Drive-bay deck for a warehouse truck, 100 a year. Datum: centreline x = 0, fork heel y = 0, forward positive; angles from +x.

- Edge, held all round: sides x ±392, bulkhead y −530, two 5° rear faces meeting at (0, −845); radii 117 at the corners, 592 at the nose.
- Slewing ring below, (−215, −676): seat Ø226 to 270; turning screw heads sweep Ø211. On Ø252: eight M8 from 42.5°, 8 mm pins at 110° and 290°. Load 6.6 kN.
- Steering motor above, (−67, −622), meshing with the ring's gear: pilot 50, four M6 on Ø86 from 65°.
- Castor below, (270, −655): four M10 at ±52, ±40; 3.9 kN.
- Tiller post, (0, −803): 63 tube, four M8 from below at ±50, ±20; 335 N m.
- Angle sensor below, (−344, −586), its pinion meshing with the same gear: pilot 12, two M4 on Ø70 at 55° and 235°.
- Grommets, 30 holes: (110, −590), (60, −650).

Everything that steers or supports this end hangs on one plate, so I use 19.05 mm S355, welded along all its edges. The thickness also gives the castor's M10 screws 19 mm of thread, nearly two diameters, so no nuts are needed on top.

The outline and large openings are laser cut. The central opening is 216: the turning screw heads at 211 pass 2.5 clear, and it stays inside the ring's seat, which starts at 226. The motor's pilot cuts up to 2.5 into the seat's outer rim, and two of the motor's M6 holes come out in the seat; their screws go 15 deep and stop short of the ring.

Rolling and welding leave bare plate less flat than the ring needs to turn freely. So the seat is faced after welding, 1 deep and flat within 0.1, from the opening out to Ø272, and stays free of paint. That leaves 18.05 of plate above the ring. The ring and its gear sit 1 higher for it, and the gear, 22 wide, still covers the full 20 of the motor's pinion.

The ring's two pin holes and the pilots of the motor and the angle sensor fix the two gear meshes, each 157.5 between axes. They are therefore drilled and reamed in one jig with the screw holes. The ring's M8 holes are opened to 9, so that the pins alone locate it.

The tiller post passes a 63.5 hole. The sensor's M4 threads are blind, 9 deep from below, and leave the upper face unbroken.

The model, in FreeCAD:

```python
"""Deck."""

import math
import FreeCAD as App
import Part
from FreeCAD import Vector

T8 = 7.94
T19 = 19.05
PITCH = {3: 0.5, 4: 0.7, 5: 0.8, 6: 1, 8: 1.25, 10: 1.5, 12: 1.75, 14: 1.5}
CORE = {3: 2.5, 4: 3.3, 5: 4.2, 6: 5, 8: 6.8, 10: 8.5, 12: 10.2, 14: 12.5}
CLEAR = {3: 3.4, 4: 4.5, 5: 5.5, 6: 6.6, 8: 9, 10: 11, 12: 13.5}
SIDES = (-1, 1)
HALF = 400
BULKHEAD_Y = -522
BULKHEAD_REAR = BULKHEAD_Y - T8
SKIRT_CORNER_Y, SKIRT_BOW, SKIRT_RADIUS, SKIRT_NOSE_RADIUS = -818, 5, 125, 600
SKIRT_NOSE_Y = SKIRT_CORNER_Y - HALF * math.tan(math.radians(SKIRT_BOW))
DRIVE_AT = (-215, -676)
STEER_MODULE = 3
STEER_TEETH = (17, 88)
PINION_BEARING = 20  # degrees from +x, where the steering motor stands
CASTER_AT = (270, -655)
CASTER_SCREWS = [(s * 52, t * 40) for s in SIDES for t in SIDES]


def ring(count, radius, start=0.0, about=(0, 0)):
    """Points evenly spaced on a circle."""
    return [(about[0] + radius * math.cos(a), about[1] + radius * math.sin(a)) for a in (math.radians(start + k * 360 / count) for k in range(count))]


def corners(width, height, about=(0, 0)):
    """The four points of a rectangular hole pattern."""
    return [(about[0] + s * width / 2, about[1] + t * height / 2) for s in SIDES for t in SIDES]


OUTER_RACE_SCREWS, RING_DOWELS = ring(8, 126, 22.5), ring(2, 126, 90)
RING_SEAT, RING_SEAT_DEPTH = 272, 1  # faced after welding, flat within 0.1
WHEEL_SENSOR_BEARING, WHEEL_SENSOR_PILOT, WHEEL_SENSOR_SCREWS = 145, 12, ring(2, 35, 90)  # a second pinion on the steering gear tells the safety PLC where the wheel points
PINION_AT, WHEEL_SENSOR_AT = (ring(1, STEER_MODULE * sum(STEER_TEETH) / 2, bearing, DRIVE_AT)[0] for bearing in (PINION_BEARING, WHEEL_SENSOR_BEARING))
GEARMOTOR_PILOT, GEARMOTOR_SCREWS = 50, ring(4, 43, 45)
TILLER_Y = -803
NOSE_SCREWS = corners(100, 40)
HOUSING_D = 63
PORT = 30
DECK_PORTS = [(110, -590), (60, -650)]


def outline(*points):
    """A closed face through (x, y) corners; (x, y, r) rounds that corner."""
    spots, marks = [Vector(p[0], p[1], 0) for p in points], []
    for k, point in enumerate(points):
        here = spots[k]
        if len(point) < 3 or not point[2]:
            marks.append((here, None, here))
            continue
        back = (spots[k - 1] - here).normalize()
        on = (spots[(k + 1) % len(spots)] - here).normalize()
        half = back.getAngle(on) / 2
        reach, rise = point[2] / math.tan(half), point[2] / math.sin(half) - point[2]
        marks.append((here + back * reach, here + (back + on).normalize() * rise, here + on * reach))
    edges = []
    for (start, middle, end), following in zip(marks, marks[1:] + marks[:1]):
        if middle is not None:
            edges.append(Part.Arc(start, middle, end).toShape())
        if (following[0] - end).Length > 1e-4:
            edges.append(Part.LineSegment(end, following[0]).toShape())
    return Part.Face(Part.Wire(edges))


def inset(path, by):
    """An open path moved to its left."""
    spots = [Vector(p[0], p[1], 0) for p in path]
    lefts = [Vector(0, 0, 1).cross((b - a).normalize()) for a, b in zip(spots, spots[1:])]
    moved = [p + (m + n) * (by / (1 + m.dot(n))) for p, m, n in zip(spots, lefts[:1] + lefts, lefts + lefts[-1:])]
    return [(p.x, p.y) for p in moved]


def holes(diameter, points, z=(-1, T19 + 1)):
    """Cylinders to cut away, between the heights z."""
    return [Part.makeCylinder(diameter / 2, z[1] - z[0], Vector(x, y, z[0])) for x, y in points]


def tapped(size, depth, points):
    """Blind tapped holes up into the underside; the drill goes three pitches deeper."""
    r, deep = CORE[size] / 2, depth + 3 * PITCH[size]
    cutters = []
    for x, y in points:
        thread = Part.makeCylinder(size / 2, depth, Vector(x, y, 0))
        drill = Part.makeCylinder(r, deep, Vector(x, y, 0))
        tip = Part.makeCone(r, 0, 0.6 * r, Vector(x, y, deep))
        cutters.append(thread.fuse(drill).fuse(tip).removeSplitter())
    return cutters


def shifted(points, by):
    return [(p[0] + by[0], p[1] + by[1]) for p in points]


def spun(points, degrees):
    c, s = math.cos(math.radians(degrees)), math.sin(math.radians(degrees))
    return [(c * p[0] - s * p[1], s * p[0] + c * p[1]) for p in points]


def skirt_path():
    return [(-HALF, BULKHEAD_REAR), (-HALF, SKIRT_CORNER_Y), (0, SKIRT_NOSE_Y), (HALF, SKIRT_CORNER_Y), (HALF, BULKHEAD_REAR)]


def skirt_plan(inward=0.0):
    """The plan of the drive bay, that far inside the skirt's outer face."""
    radii = [0, SKIRT_RADIUS - inward, SKIRT_NOSE_RADIUS - inward, SKIRT_RADIUS - inward, 0]
    return outline(*[(*p, r) for p, r in zip(inset(skirt_path(), inward), radii)])


part = skirt_plan(T8).extrude(Vector(0, 0, T19))
part = part.cut(holes(216, [DRIVE_AT]))
part = part.cut(holes(RING_SEAT, [DRIVE_AT], z=(-1, RING_SEAT_DEPTH)))
part = part.cut(holes(CLEAR[8], shifted(spun(OUTER_RACE_SCREWS, PINION_BEARING), DRIVE_AT) + shifted(NOSE_SCREWS, (0, TILLER_Y))))
part = part.cut(holes(GEARMOTOR_PILOT, [PINION_AT]))
part = part.cut(holes(8, shifted(spun(RING_DOWELS, PINION_BEARING), DRIVE_AT)))  # with the pilots of motor and sensor, these fix both gear meshes
part = part.cut(holes(10, shifted(CASTER_SCREWS, CASTER_AT)))
part = part.cut(holes(6, shifted(spun(GEARMOTOR_SCREWS, PINION_BEARING), PINION_AT)))
part = part.cut(holes(HOUSING_D + 0.5, [(0, TILLER_Y)]))
part = part.cut(holes(WHEEL_SENSOR_PILOT, [WHEEL_SENSOR_AT]))
part = part.cut(tapped(4, 9, shifted(spun(WHEEL_SENSOR_SCREWS, WHEEL_SENSOR_BEARING), WHEEL_SENSOR_AT)))
part = part.cut(holes(PORT, DECK_PORTS))

result = part.removeSplitter()
Part.show(result)
```
